- Links a camera gimbal's pan motor to its roll motor. Datum: the camera ball's centre, x rearward, z up.
- Pan axis at x = 21. The motor's hollow shaft ends in a 27 mm flange, face down at z = 68.7, with four M2 threads on a 22 mm circle. The fixed housing starts at z = 73.7; from it a 2 mm pin hangs 2.8 mm down at radius 16.5, straight behind the pan axis when the pan is at zero.
- Pan turns 170 degrees each way and must stop just beyond.
- The roll axis passes the datum and rises 25 degrees rearward. The motor's back face is 97.5 mm along it: 48 mm across, 36 mm pilot, encoder behind, four M2 screws on a 44 mm circle.
- The ball, radius 60, turns underneath.
- Five leads, up to 1.9 mm thick, run from shaft to roll motor.
- A bent cover of 1.2 mm sheet closes the encoder's room and, from x = 47 rearward, the way of the leads. The roll motor's four screws pass through it; two more M2 screws hold it on top of the arm at x = 55, y = 8.5 and -8.5. Its bend over the elbow has an inside radius of 3 mm.
- About 1 kg hangs from it, 27 N at full climb. Outdoors; 60 a year.

The arm lives between the ball's top at z = 60 and the motor at 73.7. I use 63.5 to 72.9, which leaves 3.5 mm below and 0.8 mm above. At the elbow, 27 N about 66 mm off the pan axis gives 1.8 N m and some 6 MPa, so stiffness and true angles matter more than strength. One milled 6061 piece avoids a joint at the elbow.

Both ends are 48 mm discs like the motors, with a 28 mm waist between. The pan flange sits in a 27 mm recess, held by countersunk screws from below, where the ball passes close. The roll end is a slanted pad 12 mm thick, bored 36 mm right through for the pilot and the encoder.

A 10 mm wide channel, open at the top, takes the leads side by side; they can be laid in with plugs on. Round the pan flange runs a curved track 2.5 mm deep. The housing's pin travels in it and meets its ends about 3 degrees past 170.

CAD program (FreeCAD, mm):

```python
"""Pan arm. From under the pan motor back to a slanted pad behind the roll motor, with a channel for the cable."""

import math
import FreeCAD as App
import Part
from FreeCAD import Vector

CLEAR = {2: 2.2, 3: 3.4, 4: 4.5}  # clearance holes by thread
SUNK_D = 4.6  # countersink for M2
HOUSING_D = 48
JOINT_L = 27.5
FLANGE_D = 27
FLANGE_L = 5
FLANGE_PCD = 22
HOUSING_PCD = 44
FRONT_R = 16.5
PILOT_D = 36
ROLL_RISE = 25
BALL_AHEAD = 21  # of the pan axis: the ball balances the roll motor
PAN_RANGE = 170
PAN_FACE = 73.7
ROLL_FACE = 70
JOINT_GAP = 0.8
PAN_ARM_BOTTOM, PAN_ARM_TOP, PAN_ARM_WAIST, ROLL_PAD, CHANNEL_W = 63.5, PAN_FACE - JOINT_GAP, 28, 12, 10
ROLL_BACK = ROLL_FACE + JOINT_L + ROLL_PAD
ELBOW_X = (ROLL_BACK - PAN_ARM_TOP * math.sin(math.radians(ROLL_RISE))) / math.cos(math.radians(ROLL_RISE))
ELBOW_W = PAN_ARM_TOP * math.cos(math.radians(ROLL_RISE)) - ELBOW_X * math.sin(math.radians(ROLL_RISE))
ARM_COVER_SCREWS = [(BALL_AHEAD + 34, y) for y in (-8.5, 8.5)]


def polar(r, angle, t=0):
    """The point r along a ray at this angle and t to its left."""
    c, s = math.cos(math.radians(angle)), math.sin(math.radians(angle))
    return Vector(r * c - t * s, r * s + t * c, 0)


def ring_of(r, count=4, start=45):
    return [polar(r, start + 360 * k / count) for k in range(count)]


def drill(shape, d, depth, points, way=Vector(0, 0, -1), sunk=False):
    """Holes from these points along a way; sunk: with a countersink for M2."""
    for point in points:
        shape = shape.cut(Part.makeCylinder(d / 2, depth, point, way))
        if sunk:
            shape = shape.cut(Part.makeCone(SUNK_D / 2, d / 2, (SUNK_D - d) / 2, point, way))
    return shape


def face_of(*curves):
    return Part.Face(Part.Wire([curve.toShape() for curve in curves]))


def bar(a, b, width):
    """A round-ended strip from a to b."""
    along = (b - a).normalize() * (width / 2)
    side = Vector(-along.y, along.x, 0)
    return face_of(
        Part.LineSegment(a - side, b - side),
        Part.Arc(b - side, b + along, b + side),
        Part.LineSegment(b + side, a + side),
        Part.Arc(a + side, a - along, a - side),
    )


FLANGE_HOLES, HOUSING_HOLES = ring_of(FLANGE_PCD / 2), ring_of(HOUSING_PCD / 2)
ROLL_PLANE = App.Placement(Vector(0, 0, 0), App.Rotation(
    Vector(-math.sin(math.radians(ROLL_RISE)), 0, math.cos(math.radians(ROLL_RISE))),
    Vector(0, -1, 0),
    Vector(math.cos(math.radians(ROLL_RISE)), 0, math.sin(math.radians(ROLL_RISE))), "ZXY"))  # z along the roll axis
PAN_STOP, PAN_STOP_W, CHANNEL_FLOOR = PAN_RANGE + 2, 2.6, PAN_ARM_BOTTOM + 1.8
PAD_CHANNEL, PAN_STOP_DEPTH, ELBOW_BREAK, PAN_ARM_BLENDS = 6.5, 2.5, 2.5, (12, 6)


def pan_arm_end(length, blend):
    """A disc the size of a motor, running out into the arm's waist."""
    r, w = HOUSING_D / 2, PAN_ARM_WAIST / 2
    centre = Vector(math.sqrt((r + blend) ** 2 - (w + blend) ** 2), w + blend, 0)
    on_disc = centre * (r / (r + blend))
    on_waist = Vector(centre.x, w, 0)
    between = centre + (on_disc + on_waist - centre * 2).normalize() * blend
    corner = Vector(length, w, 0)

    def across(p):
        return Vector(p.x, -p.y, 0)

    return face_of(
        Part.Arc(on_disc, Vector(-r, 0, 0), across(on_disc)),
        Part.Arc(across(on_disc), across(between), across(on_waist)),
        Part.LineSegment(across(on_waist), across(corner)),
        Part.LineSegment(across(corner), corner),
        Part.LineSegment(corner, on_waist),
        Part.Arc(on_waist, between, on_disc),
    )


def trim(shape, point, normal):
    """Takes away all that lies beyond the plane."""
    return shape.cut(Part.makeCylinder(200, 100, point, normal))


recess = PAN_FACE - FLANGE_L
pad = ROLL_PLANE * App.Placement(Vector(0, 0, ROLL_BACK), App.Rotation())
pad_out = pad.Rotation.multVec(Vector(0, 0, 1))
pad_in = pad_out * -1

arm = pan_arm_end(ELBOW_X + 10 - BALL_AHEAD, PAN_ARM_BLENDS[0]).extrude(Vector(0, 0, PAN_ARM_TOP - PAN_ARM_BOTTOM))
arm = arm.translated(Vector(BALL_AHEAD, 0, PAN_ARM_BOTTOM))
roll_end = pan_arm_end(ELBOW_W + 5, PAN_ARM_BLENDS[1]).extrude(Vector(0, 0, -ROLL_PAD))
arm = arm.fuse(roll_end.transformed(pad.toMatrix()))
arm = trim(arm, pad.Base, pad_out)
arm = trim(arm, Vector(0, 0, PAN_ARM_TOP), Vector(0, 0, 1))
arm = trim(arm, Vector(ELBOW_X - ELBOW_BREAK, 0, PAN_ARM_TOP), Vector(1, 0, math.sqrt(3)))  # clears the cover's bend
arm = arm.removeSplitter()

arm = drill(arm, FLANGE_D, PAN_ARM_TOP - recess, [Vector(BALL_AHEAD, 0, PAN_ARM_TOP)])
channel = bar(Vector(BALL_AHEAD, 0, 0), Vector(ELBOW_X + 10, 0, 0), CHANNEL_W).extrude(Vector(0, 0, 10))
arm = arm.cut(channel.translated(Vector(0, 0, CHANNEL_FLOOR)))

# the stop pin's track
outer, inner = FRONT_R + PAN_STOP_W / 2, FRONT_R - PAN_STOP_W / 2
track = face_of(
    Part.Arc(polar(outer, -PAN_STOP), polar(outer, 0), polar(outer, PAN_STOP)),
    Part.Arc(polar(outer, PAN_STOP), polar(FRONT_R, PAN_STOP, PAN_STOP_W / 2), polar(inner, PAN_STOP)),
    Part.Arc(polar(inner, PAN_STOP), polar(inner, 0), polar(inner, -PAN_STOP)),
    Part.Arc(polar(inner, -PAN_STOP), polar(FRONT_R, -PAN_STOP, -PAN_STOP_W / 2), polar(outer, -PAN_STOP)),
).extrude(Vector(0, 0, -PAN_STOP_DEPTH))
arm = arm.cut(track.translated(Vector(BALL_AHEAD, 0, PAN_ARM_TOP)))

pad_channel = bar(Vector(0, 0, 0), Vector(ELBOW_W + 5, 0, 0), CHANNEL_W).extrude(Vector(0, 0, -PAD_CHANNEL))
arm = arm.cut(pad_channel.transformed(pad.toMatrix()))
arm = drill(arm, PILOT_D, ROLL_PAD, [pad.Base], pad_in)
arm = drill(arm, CLEAR[2], ROLL_PAD, [pad.multVec(p) for p in HOUSING_HOLES], pad_in)
arm = drill(arm, CLEAR[2], 6, [p + Vector(BALL_AHEAD, 0, PAN_ARM_BOTTOM) for p in FLANGE_HOLES], Vector(0, 0, 1), sunk=True)
arm = drill(arm, 2, 10, [Vector(x, y, PAN_ARM_TOP) for x, y in ARM_COVER_SCREWS])

result = arm.removeSplitter()
Part.show(result)
```
